Two belt motors stand upright on our robot's forearm, shaft down, and each needs a mount that also lets us tighten its belt. From the motor's axis, with x along the belt: the motor has a 60 mm square flange 6 mm thick, a 50 mm pilot 3 mm high and four 5.5 mm holes on a 70 mm circle at 45°. It weighs 0.9 kg.

Your part lies across two upright cheeks, each 62 long in x and 10 thick, whose outer faces are 116 apart. M5 screws with 10 mm washers come down through it and the cheeks at x ±20, y ±53. The belt needs 2.5 mm of adjustment either way. It pulls with up to 115 N, 28 mm below the motor's seat. The next motor's axis is 79 mm away along x. Make 60 a year.

The job is a flat plate with an accurate bore, so I mill it from 10 mm 6061 plate down to 6 mm and cut pilot, threads and slots in one set-up. That keeps the motor's axis square to the slots.

Its outline, 62 × 116 mm, matches the cheeks, and the neighbouring plate is about 17 mm away with both in mid-slot, or 12 mm when both are slid fully towards each other. The 50 mm bore centres the motor. Four M5 threads go right through, so 12 mm screws through the motor's 6 mm flange use the full 6 mm of thread.

For the belt, each of the four cheek screws gets a slot 5.5 mm wide with 5 mm between its end centres, which is 2.5 mm either way. The 10 mm washers bridge the slots. The belt's pull makes a tilting moment of 115 × 28 = 3.2 N m, small for four M5 screws spread over 40 × 106 mm.

The part in build123d (millimetres):

```python
"""Motor plate. It slides in its slots to tighten the belt."""

import math
from build123d import *

def polar(radius, angle, about=(0, 0)):
    return about[0] + radius * math.cos(math.radians(angle)), about[1] + radius * math.sin(math.radians(angle))


def circle(diameter, count, first=0, about=(0, 0)):
    return [polar(diameter / 2, first + k * 360 / count, about) for k in range(count)]


def corners(x, y, about=(0, 0)):
    return [(about[0] + i * x, about[1] + j * y) for i, j in ((-1, -1), (1, -1), (1, 1), (-1, 1))]


CLEAR = {3: 3.4, 4: 4.5, 5: 5.5, 6: 6.6, 8: 9}
LEAD_IN = 0.5  # chamfer at the mouth of a seat
MOTOR_PILOT = 50
MOTOR_BOLTS = circle(70, 4, 45)
ARM_W = 116
CHEEK_L = 62
CHEEK_T = 10
CHEEK_Y, CHEEK_SCREW = (ARM_W - CHEEK_T) / 2, 20
PLATE_T = 6
PLATE_TRAVEL = 5
UP = (0, 0, 1)


def level(points, z):
    return [(x, y, z) for x, y in points]


def turned(profile):
    """A solid of revolution about z, from (radius, z) corners."""
    with BuildPart() as solid:
        with BuildSketch(Plane.XZ):
            Polygon(*profile, align=None)
        revolve(axis=Axis.Z)
    return solid.part


def sink(mouths, face, wall):
    """Cuts a round hole at each mouth of a face that looks along `face`; wall lists (radius, depth) from the mouth inward."""
    tool = turned([(0, 0), *((r, -z) for r, z in wall), *([(0, -wall[-1][1])] if wall[-1][0] else [])][::-1])
    with Locations(*(Plane(mouth, z_dir=face) for mouth in mouths)):
        add(tool, mode=Mode.SUBTRACT)


def plain(mouths, face, d, depth):
    sink(mouths, face, [(d / 2, 0), (d / 2, depth)])


def seat(mouths, face, d, depth, lead=LEAD_IN):
    """A bore for a pilot or bearing, with its lead-in."""
    sink(mouths, face, [(d / 2 + lead, 0), (d / 2, lead), (d / 2, depth)])


PLATE_SLOTS = corners(CHEEK_SCREW, CHEEK_Y)

with BuildPart() as plate:
    with BuildSketch():
        Rectangle(CHEEK_L, ARM_W)
        with Locations(*PLATE_SLOTS):
            SlotCenterToCenter(PLATE_TRAVEL, CLEAR[5], mode=Mode.SUBTRACT)
    extrude(amount=-PLATE_T)
    seat([(0, 0, 0)], UP, MOTOR_PILOT, PLATE_T)
    plain(level(MOTOR_BOLTS, 0), UP, 5, PLATE_T)  # M5

result = plate.part
```
